- The output of a palletizing robot: grippers are screwed to it, and it turns with them.
- Tool face: ISO 9409-1-50-4-M6, with a 31.5 mm recess, four M6 and one 6 mm dowel hole on a 50 mm circle.
- Datum: the underside of the crossed roller bearing that carries it, bore 40 mm, 10 mm wide.
- Above the bearing lies a 3.2 mm clamp disc, then the gear's output cup, with a 16 mm bore and eight M5 screws on a 24 mm circle. The cup must run true with the bearing.
- A lip seal for a 48 mm shaft sits within 5 mm below the datum. Sixteen fixed screw heads reach down 6 mm on a 75 mm circle.
- A 4 mm gauge pin passes up through it on that circle, midway between two heads, into the ring that they hold.
- Loads: 98 N hanging, 10 N m tilting, 74 N m peak torque.
- Needed: 300 a year.

Everything that must run true sits on one stepped shaft. A 48 mm seal track, a 40 mm bearing journal and a 16 mm spigot for the gear's cup are ground in one chucking. C45 lets me harden the seal's track; the piece is turned from a sawn slug and blackened.

The journal is 0.02 mm shorter than the bearing, so the clamp disc grips the inner ring first. The screws then bend it by those 0.02 mm onto the journal's end, which takes most of their force. Eight M5 screws at about 10 kN hold 8 × 10 × 0.15 × 12 = 144 N m by friction, twice the peak torque.

The disc is 83 mm across and starts 6.5 mm below the bearing, half a millimetre under the fixed screw heads. It is 14 mm thick. The M6 holes have 9 mm of thread and stay blind, with 2 mm of steel above the drill's point, so dirt from the gripper side can't reach the seal through them. The gauge hole goes right through.

The part in OpenSCAD (millimetres):

```openscad
/* Tool flange. Its face is ISO 9409-1-50-4-M6; the spigot that centres the flexspline is ground with the bearing's journal and the seal's track.
z = 0 is the robot's wrist pivot, 72.5 above the datum, the bearing's underside; the tool face looks down. */

$fn = 96;
EPS = 0.01;

GAUGE = 4;
LEAD = 0.6;  // lead-in of bores and spigots
PITCH = [[3, 0.5], [4, 0.7], [5, 0.8], [6, 1], [8, 1.25], [10, 1.5], [12, 1.75], [14, 2], [16, 2], [25, 1.5]];

function circle_of(diameter, count, first = 0) =
    [for (k = [0:count - 1]) let (a = first + 360 * k / count) diameter / 2 * [cos(a), sin(a)]];

DOWEL = 6;
J4_BODY = 83;
// strain wave set 20
WAVE_WIDE = 7.5;
WAVE_LONG = 33.5;
WAVE_STAND = 4.7;
WAVE_BORE = 16;
WAVE_BOSS_CIRCLE = 24;
WAVE_BOSS_SCREWS = 8;
WAVE_BOSS_SCREW = 5;
WAVE_SEAT = -38;
CUP_END = WAVE_SEAT + WAVE_STAND + WAVE_WIDE - WAVE_LONG;
ROLLER_BORE = 40;
ROLLER_WIDE = 10;
ROLLER_UNDER = -72.5;
DISC_NIP = 0.02;
RING_CIRCLE = 75;
RING_SCREWS = 16;
J4_GAUGE = circle_of(RING_CIRCLE, 1, 180 + 180 / RING_SCREWS);  // through the flange, into the ring between two screws
J4_SEAL = 48;
TOOL_TOP = -79;
TOOL_FACE = -93;
// ISO 9409-1-50-4-M6
TOOL_CIRCLE = 50;
TOOL_RECESS = 31.5;
TOOL_RECESS_DEEP = 6;

function toward(p, q, step) =
    let (a = [p[0], p[1]], b = [q[0], q[1]]) a + (b - a) * step / norm(b - a);

// A polygon's corners; [a, b, c] is broken by a chamfer of c.
function chamfered(points) =
    let (n = len(points))
    [for (i = [0:n - 1])
        let (p = points[i], before = points[(i + n - 1) % n], after = points[(i + 1) % n])
        each len(p) > 2 ? [toward(p, before, p[2]), toward(p, after, p[2])] : [p]];

// A round piece from its half section [radius, height].
module round_body(points) {
    rotate_extrude() polygon(chamfered(points));
}

// A round hole at each point; the profile is [diameter, depth] from the mouth down.
module sink(points, profile) {
    section = concat([[0, -profile[0][1]]], [for (p = profile) [p[0] / 2, -p[1]]]);
    for (p = points) translate(p) round_body(section);
}

function point_of(diameter) = diameter / 2 / tan(70);

function core_drill(thread) = round((thread - lookup(thread, PITCH) + 0.01) * 10) / 10;

module tapped(points, thread, deep) {
    core = core_drill(thread);
    floor_deep = deep + 2 * lookup(thread, PITCH);
    sink(points, [[thread, -EPS], [thread, deep], [core, deep], [core, floor_deep], [0, floor_deep + point_of(core)]]);
}

module drilled(points, diameter, deep) {
    sink(points, [[diameter, -EPS], [diameter, deep], [0, deep]]);
}

module dowel_holes(points, deep) {
    sink(points, [[DOWEL, -EPS], [DOWEL, deep], [DOWEL - 0.2, deep], [DOWEL - 0.2, deep + 1], [0, deep + 1 + point_of(DOWEL - 0.2)]]);
}

module above(z) {
    translate([0, 0, z]) children();
}

// Holes from z run upward; their points keep their x, and their y changes sign.
module below(z) {
    translate([0, 0, z]) rotate([180, 0, 0]) children();
}

ROLLER_TOP = ROLLER_UNDER + ROLLER_WIDE;
CUP_HOLES = circle_of(WAVE_BOSS_CIRCLE, WAVE_BOSS_SCREWS, 22.5);
JOURNAL_TOP = ROLLER_TOP - DISC_NIP;
CUP_SPIGOT = WAVE_BORE - 0.01;
CUP_SPIGOT_TOP = CUP_END + 4;
TOOL_SECTION = [
    [0, TOOL_FACE + TOOL_RECESS_DEEP],
    [TOOL_RECESS / 2, TOOL_FACE + TOOL_RECESS_DEEP],
    [TOOL_RECESS / 2, TOOL_FACE, LEAD],
    [J4_BODY / 2, TOOL_FACE, 1],
    [J4_BODY / 2, TOOL_TOP, LEAD],
    [J4_SEAL / 2, TOOL_TOP],
    [J4_SEAL / 2, ROLLER_UNDER, 0.3],
    [ROLLER_BORE / 2, ROLLER_UNDER],
    [ROLLER_BORE / 2, JOURNAL_TOP, LEAD],
    [CUP_SPIGOT / 2, JOURNAL_TOP],
    [CUP_SPIGOT / 2, CUP_SPIGOT_TOP, LEAD],
    [0, CUP_SPIGOT_TOP]
];
TOOL_HOLES = circle_of(TOOL_CIRCLE, 4, 45);
TOOL_DOWEL = circle_of(TOOL_CIRCLE, 1);

module flange() {
    difference() {
        round_body(TOOL_SECTION, $fn = 192);
        above(JOURNAL_TOP) tapped(CUP_HOLES, WAVE_BOSS_SCREW, 10);
        below(TOOL_FACE) tapped(TOOL_HOLES, 6, 9);
        below(TOOL_FACE) dowel_holes(TOOL_DOWEL, 8);
        above(TOOL_TOP) drilled(J4_GAUGE, GAUGE, TOOL_TOP - TOOL_FACE + EPS);
    }
}

flange();
```
